One hose (6 mm outside, 4 mm bore) brings air to a glove, and five tubes (5 mm outside, 3 mm bore) carry it on to the digits. This part splits the air. It lies across the back of the wrist, in a space of 20 x 15 x 70 mm without its connections; the tubes leave toward the fingers, the hose toward the arm. A separate ABS lid closes one end: its lip is 14.4 x 10.4 mm with 2.7 mm corners and reaches 2.5 mm in. A 10 mm wide webbing loop holds the part down and must lie between the lid and the nearest tube. Air runs from -0.6 to +1.3 bar. Tubes are pushed on by hand. The yearly need is 20,000.

A long hollow block feeds all five tubes from one chamber. It is 17 x 13 x 60 mm, with the outlets 8 mm apart on one side, which leaves 3 mm between tubes. The inlet is on the opposite side. The outlet nearest the lid sits 16 mm from that end, so the 10 mm webbing fits beside it.

The barbed tails are 6 mm long, 0.3 mm over the bore of their tube or hose. Bores are 1.3 mm for the outlets and 2.3 mm for the inlet. Ahead of the barbs the tails taper to 2.8 and 3.8 mm at their tips, 0.2 mm under the bores that they must enter, so a tube can be started by hand; tips of 3.2 and 4.2 mm would be 0.2 mm too wide for that. The taper leaves 0.75 mm of wall at the tips.

It is injection-moulded in ABS. The chamber's core draws out through the open end, where the wall is 1.2 mm; 1° of draft thickens it to about 2.2 mm at the closed end. At 1.3 bar the widest face, 14.6 mm inside, sees about 0.13 x 14.6²/(2 x 1.2²) = 10 MPa, which ABS bears. The closed end is well rounded, since it stands out beside the wrist.

The model, in build123d:

```python
"""Distributor. A hollow block with one wide inlet and five even outlets; its closed end stands out on the thumb's side."""

from build123d import *

DRAFT = 1
TUBE_BORE = 3
HOSE_BORE = 4
TAIL_L, TAIL_GRIP, BARB, TAIL_WALL = 6, 0.3, 0.15, 1
TAIL_ROOT = 0.3  # the radius at the foot of a moulded tail
TAIL_LEAD = 0.2  # a tail's tip is so much narrower than the bore that it enters
BLOCK_W, BLOCK_H, BLOCK_R, BLOCK_END_R = 17, 13, 4, 3.6
BLOCK_NEAR, BLOCK_FAR = -28, 32  # the far end
BLOCK_WALL = 1.2
PORT_PITCH, PORTS, INLET_Y = 8, 5, 12


def turned(*profile):
    """A round piece about X, from points (x, diameter) or (x, diameter, radius of that corner)."""
    with BuildPart() as piece:
        with BuildSketch() as section:
            Polygon(*[(x, d / 2) for x, d, *_ in profile], align=None)
            for x, d, radius in (point for point in profile if len(point) > 2):
                fillet(section.vertices().sort_by_distance((x, d / 2))[0], radius)
        revolve(axis=Axis.X)
    return piece.part


def solid_of(profile):
    """The same, filled to the axis."""
    return turned((profile[0][0], 0), *profile, (profile[-1][0], 0))


def tail(x, bore=TUBE_BORE, root=0):
    """The profile of a barbed tail for a tube of that bore, from its root at x to its tip toward -x."""
    d = bore + TAIL_GRIP
    return [(x, d, root) if root else (x, d), (x - TAIL_L + 2.5, d), (x - TAIL_L + 2.4, d + 2 * BARB), (x - TAIL_L, bore - TAIL_LEAD)]


def tail_bore(bore=TUBE_BORE):
    return bore + TAIL_GRIP - 2 * TAIL_WALL


PORT_Y = [PORT_PITCH * (k - PORTS // 2) for k in range(PORTS)]
PORT_X = BLOCK_W / 2 + 0.5
ACROSS = Plane.ZX.rotated((0, 90, 0))  # sections of the distributor, with their normal along its length


def block_section(inset=0):
    return RectangleRounded(BLOCK_W - 2 * inset, BLOCK_H - 2 * inset, BLOCK_R - inset)


def distributor_cores(past=0):
    """The chamber, the five outlets and the inlet."""
    with BuildPart() as chamber:
        with BuildSketch(ACROSS.offset(BLOCK_FAR)) as mouth:
            add(block_section(BLOCK_WALL))
        extrude(amount=BLOCK_NEAR + 2 - BLOCK_FAR, taper=DRAFT)
        fillet(chamber.edges().group_by(Axis.Y)[0], 1)
        extrude(mouth.sketch, amount=past + 1)
    tip = PORT_X + TAIL_L
    pin = lambda bore: solid_of([(4, tail_bore(bore) - 0.2), (tip, tail_bore(bore)), (tip + past + 1, tail_bore(bore))])
    return chamber.part, [Pos(0, y, 0) * Rot(0, 0, 180) * pin(TUBE_BORE) for y in PORT_Y], Pos(0, INLET_Y, 0) * pin(HOSE_BORE)


port = lambda bore: solid_of([(-4, bore + 2), (0.1 - PORT_X, bore + 2), *tail(-PORT_X, bore, TAIL_ROOT)])
outlet, inlet, (chamber, outlets, way_in) = port(TUBE_BORE), port(HOSE_BORE), distributor_cores()
with BuildPart() as distributor:
    with BuildSketch(ACROSS.offset(BLOCK_NEAR)):
        add(block_section())
    extrude(amount=BLOCK_FAR - BLOCK_NEAR)
    fillet(distributor.edges().group_by(Axis.Y)[0], BLOCK_END_R)
    with Locations([(0, y, 0) for y in PORT_Y]):
        add(outlet)
    with Locations(Pos(0, INLET_Y, 0) * Rot(0, 0, 180)):
        add(inlet)
    for core in (chamber, *outlets, way_in):
        add(core, mode=Mode.SUBTRACT)

result = distributor.part
```
